Sun, rain and crop spray must stay out of the nose bay of a quadcopter, while a satellite receiver inside, 60 mm across with its middle at y 190 and its top at 77, still hears the sky. Measured up from the lower deck and forward from the frame's centre, in mm, the shell seals on that deck's 3 mm gasket, along an edge 344 wide that narrows from y 305 to 224 at y 385 (corners R60 and R40); behind y 219 the arm sockets are in the way, with foam on their sides that seals the shell's upright edges, and it seals on an upper deck whose top is at 52.5. Loose pillars, turned into the shell first and then held by screws from under the lower deck, end in a shoulder at height 50 and an M4 stud at (±152, 276) and (±62, 360), M4 screws come up through the upper deck at (±100, 216), a camera pocket 83 wide below, 79 above and 66 high, from height 2 to 68, fills the nose behind 3 mm foam tape, and the tank's front is at y 121; 500 a year.

Metal would blind the receiver, so the shell is plastic, and ASA stands sunlight without paint. Thermoforming has the cheaper tool but can't form the six screw bosses. I injection-mould it with 2.5 mm walls and 1.5 degrees of draft.

The rim stops 2 mm above the deck and so squeezes the 3 mm gasket by a third. Behind y = 219 the sides step up to stand 2 mm over the upper deck in the same way. The rear wall leans forward with the draft, from y = 128 at the rim's level to 129.4 at its own lower edge, and so leaves 8.4 mm to the tank.

The bosses hang from the roof down to the studs and screws. Each has a tapered 5.6 mm hole for a brass M4 insert, since the cover comes off for service and threads in ASA would wear. The usual M4 insert wants about that width, and a 5 mm hole would be 0.6 mm too tight for it. The wider hole still leaves 2 mm of boss round it.

The nose has a notch 87 mm wide at the rim, 83 at the top and 68 high. That leaves 2 mm round the camera pocket, which the tape fills. The roof falls in an arc toward the nose, with 8 mm edge radii and a raised spine 11 mm high.

The model, in CadQuery:

```python
"""Head cover. The lower deck's top, from which heights are measured, is at z = 465 here."""

import cadquery as cq

ARM_Z = 490
DRAFT = 1.5
BEAM_H = 50
DECK_T = 2.5
FLOOR_Z, ROOF_Z = ARM_Z - BEAM_H / 2, ARM_Z + BEAM_H / 2
TOP_Z = ROOF_Z + DECK_T
INSERT_D = 5.6  # the hole that the usual M4 insert wants
COVER_X = 172
START, TIP = 128, 385
PLAN = [(COVER_X, START, 14), (COVER_X, 305, 60), (112, TIP, 40)]
ROOF = [(128, 557), (255, 554), (385, 535)]
PILLARS = [(152, 276), (62, 360)]
COVER_WALL, COVER_EDGE = 2.5, 8
GASKET_GAP = 2
RIM_Z = FLOOR_Z + GASKET_GAP
SKIRT_Y = 219
SPINE_W, SPINE_H = 124, 11
COVER_BOSS = (100, 216)
INSET_W, INSET_H, INSET_D = 85, 68, 16
PLUG_TOP = 562
Z = cq.Vector(0, 0, 1)
SIDES = (1, -1)


def pairs(points):
    return [(side * x, y) for x, y in points for side in SIDES]


def mirrored(half):
    """A whole outline from its half on the +u side."""
    return [*half, *[(-x, y, r) for x, y, r in reversed(half)]]


def outline(points):
    """A sketch through corners (u, v, radius)."""
    corners = [(x, y) for x, y, r in points]
    sketch = cq.Sketch().polygon([*corners, corners[0]])
    for x, y, r in points:
        if r:
            sketch = sketch.reset().vertices(cq.NearestToPointSelector((x, y, 0))).fillet(r)
    return sketch.reset()


def inset(points, by):
    """The corners of the outline that runs parallel inside this one."""
    spots = [cq.Vector(x, y, 0) for x, y, r in points]
    moved = []
    for k, here in enumerate(spots):
        a = (here - spots[k - 1]).normalized()
        b = (spots[(k + 1) % len(spots)] - here).normalized()
        there = here + Z.cross(a + b) * (by / (1 + a.dot(b)))
        moved.append((there.x, there.y, points[k][2] - by))
    return moved


def crown(lift):
    """All that lies under the arc of a cover's roof, seen from the side."""
    arc = cq.Edge.makeThreePointArc(*[cq.Vector(y, z, 0) for y, z in ROOF])
    center = arc.arcCenter()
    return (
        cq.Workplane("YZ", origin=(-2 * COVER_X, 0, 0))
        .moveTo(center.x, center.y)
        .circle(arc.radius() + lift)
        .extrude(4 * COVER_X)
    )


def roofed(plan, wall, lift, start, draft, edge):
    return (
        cq.Workplane("XY", origin=(0, 0, start))
        .placeSketch(outline(inset(plan, wall)))
        .extrude(PLUG_TOP + 2 * SPINE_H - start, taper=draft)
        .intersect(crown(lift - wall))
        .faces(">Z")
        .edges()
        .fillet(edge - wall)
    )


def cover_body(wall=0):
    """The solid that a cover's outside encloses, or with a wall its inside."""
    spine = mirrored([(SPINE_W / 2 + 8, START + 8, 24), (SPINE_W / 2, TIP - 12, 24)])
    body = roofed(mirrored(PLAN), wall, 0, RIM_Z, DRAFT, COVER_EDGE)
    return body.union(roofed(spine, wall, SPINE_H, ROOF_Z + 5, 12, 6))


shell = cover_body().cut(cover_body(COVER_WALL))

notch = [
    (START - 5, RIM_Z - 1),
    (SKIRT_Y + 2.5, RIM_Z - 1),
    (SKIRT_Y, TOP_Z + GASKET_GAP),
    (START - 5, TOP_Z + GASKET_GAP),
]
shell = shell.cut(cq.Workplane("YZ").polyline(notch).close().extrude(2 * COVER_X, both=True))

# bosses for brass inserts
boss = cq.Workplane(cq.Solid.makeCone(9.7 / 2, 10.5 / 2, 45)).cut(
    cq.Workplane(cq.Solid.makeCone(INSERT_D / 2, (INSERT_D - 0.8) / 2, 45))
)
boss_limit = cover_body(COVER_WALL / 2)
for spots, z in (([COVER_BOSS], TOP_Z), (PILLARS, ROOF_Z)):
    for x, y in pairs(spots):
        shell = shell.union(boss.translate((x, y, z)).intersect(boss_limit))

# the notch in the cover's tip
inset_outline = mirrored([(INSET_W / 2 + 1, RIM_Z - 1, 0), (INSET_W / 2 - 1, RIM_Z + INSET_H, 10)])
shell = shell.cut(
    cq.Workplane("XZ", origin=(0, TIP + 1, 0)).placeSketch(outline(inset_outline)).extrude(INSET_D)
)

result = shell
```
